A beach cleaner's tine rotor throws sand and litter; this part covers it from above and in front.

- Datum: rotor axis; (rearward, up) in mm. The tine tips sweep a radius of 115.
- Sides: two end plates, outer faces at x = ±405, inner at ±400.
- Fixing points: on each side three tapped M6 tabs at x = ±386. Their faces are at (-108, 76), tilted 68°, and at (-73, 107) and (-43, 122), both tilted 26°.
- Front: a flat upright strip for a self-adhesive safety edge, 24 mm high and 810 long, from 20 above the axis.
- With the rotor fully lifted, the robot's floor is 158 above the axis.
- Load: flying sand and pebbles; people pushing on the edge.
- Salt air; visible from outside. 40 a year.

The shape has to follow a circle, but a brake makes flats. Five facets with four bends come close enough: the tine tips clear the sheet by about 7 mm at the lower front edge and 9 mm or more elsewhere.

Two millimetres of 5052, painted, stands salt and pebbles. The bends stiffen the 810 mm span, which rests on the tabs at both ends.

The front facet is upright and 28 mm high, which takes the 24 mm safety edge. The next two lie on the tabs, with three 6.6 mm holes a side. The sheet is 810 mm wide, so it covers the end plates' edges. Only the rear lip is narrower, 768 mm: it rises above the plates' edges, and its ends lie 16 mm inside the plates' inner faces. Its top stays below the robot's floor when the rotor is lifted.

The model, in CadQuery:

```python
"""Hood. Its front flange carries the safety edge; its rear lip rises above the end plates' edges.
It is drawn in the robot's coordinates, y to the rear and z up: the rotor's axis lies at y = -745, z = 112."""

from math import atan2, cos, degrees, dist, radians, sin, tan
import cadquery as cq

SIDES = (-1, 1)
CLEAR = {3: 3.4, 4: 4.5, 5: 5.5, 6: 6.6, 8: 9, 10: 11, 12: 13.5, 16: 16.5}  # clearance holes
SKIN, SKIN_BEND = 2, 2
ARM_X = 400
ARM_T = 5
HOOD_LINE = [(-867, 132), (-867, 160), (-848, 207), (-769, 245), (-745, 238), (-690, 258)]
HOOD_HALF = ARM_X + ARM_T
HOOD_LIP_HALF = 384
HOOD_SCREW_X = 386
HOOD_SCREWS = ((1, 6), (2, -12), (2, 22))  # the facet, and how far behind its middle


def hood_slope(k):
    (y0, z0), (y1, z1) = HOOD_LINE[k:k + 2]
    return degrees(atan2(z1 - z0, y1 - y0))


def hood_facet(k):
    """The middle of one of the hood's facets, z out of it and y along it toward the rear."""
    a, b = HOOD_LINE[k], HOOD_LINE[k + 1]
    slope = radians(hood_slope(k))
    middle = (0, (a[0] + b[0]) / 2, (a[1] + b[1]) / 2)
    return cq.Workplane(cq.Plane(middle, (1, 0, 0), (0, -sin(slope), cos(slope))))


# The skin's inner line, mitred at the corners
slopes = [radians(hood_slope(k)) for k in range(len(HOOD_LINE) - 1)]
inner_line = []
for (y, z), before, after in zip(HOOD_LINE, slopes[:1] + slopes, slopes + slopes[-1:]):
    middle, reach = (before + after) / 2, SKIN / cos((after - before) / 2)
    inner_line.append((y + reach * sin(middle), z - reach * cos(middle)))

hood = (
    cq.Workplane("YZ")
    .polyline(HOOD_LINE + inner_line[::-1])
    .close()
    .extrude(HOOD_HALF, both=True)
)

# Bends: the larger radius is on the outside of each
for k in range(1, len(HOOD_LINE) - 1):
    convex = slopes[k] < slopes[k - 1]
    for point, radius in (
        (HOOD_LINE[k], SKIN_BEND + SKIN * convex),
        (inner_line[k], SKIN_BEND + SKIN * (not convex)),
    ):
        hood = hood.edges(cq.selectors.NearestToPointSelector((0, *point))).fillet(radius)

# The rear lip and its bend are narrower than the rest
bend_start = dist(HOOD_LINE[3], HOOD_LINE[4]) / 2 - SKIN_BEND * tan((slopes[4] - slopes[3]) / 2)
lip_ends = (
    hood_facet(3)
    .pushPoints([(side * (HOOD_LIP_HALF + 50), bend_start + 50) for side in SIDES])
    .rect(100, 100)
    .extrude(50, both=True)
)
hood = hood.cut(lip_ends)

# Screw holes
for k, y in HOOD_SCREWS:
    hood = (
        hood.copyWorkplane(hood_facet(k))
        .pushPoints([(side * HOOD_SCREW_X, y) for side in SIDES])
        .hole(CLEAR[6], 3)
    )

result = hood
```
